A gloved hand throws the lock lever of a lifting clamp by this grip, which stands square to the lever and is pushed with up to 300 N, at worst at its far end. The lever is 10 mm thick S355 with a 10 mm through hole; the grip enters from the front, may never come off, and must leave the lever's back flat. It gets wet and oily, and is knocked against steel. 3,000 are made a year.

A fixed round bar is enough: the hand can slide round it as the lever swings, so it needs no bearing. I turn it from S355, the lever's own steel, which makes the weld simple, and blacken the two together.

The part for the hand is 16 mm across and 33 mm long. Its shoulder sits on the lever's face and squares the grip up before welding. The spigot is 9.8 mm across for an easy fit in the 10 mm hole, and 5 mm long, half the lever's thickness. The other half of the hole is filled with weld from behind, which can be dressed flat.

With 300 N at the tip the spigot sees 300 × 33 = 9.9 Nm, or 107 MPa. S355 yields at 355 MPa, so a knock has a threefold reserve. Chamfers of 0.8 mm at both ends lead the spigot in and take the sharp edge off the tip.

The model, in CadQuery:

```python
"""Grip."""

import cadquery as cq

PLAY = 0.2  # off the spigot's diameter, for an easy fit in the lever's hole
LEVER_T = 10
GRIP_D, GRIP_L = 16, 33
GRIP_SPIGOT_D = 10
bevel = 0.8

result = (
    cq.Workplane("XY")
    .circle((GRIP_SPIGOT_D - PLAY) / 2)
    .extrude(LEVER_T / 2)
    .faces(">Z")
    .workplane()
    .circle(GRIP_D / 2)
    .extrude(GRIP_L)
    .faces("<Z or >Z")
    .edges()
    .chamfer(bevel)
)
```
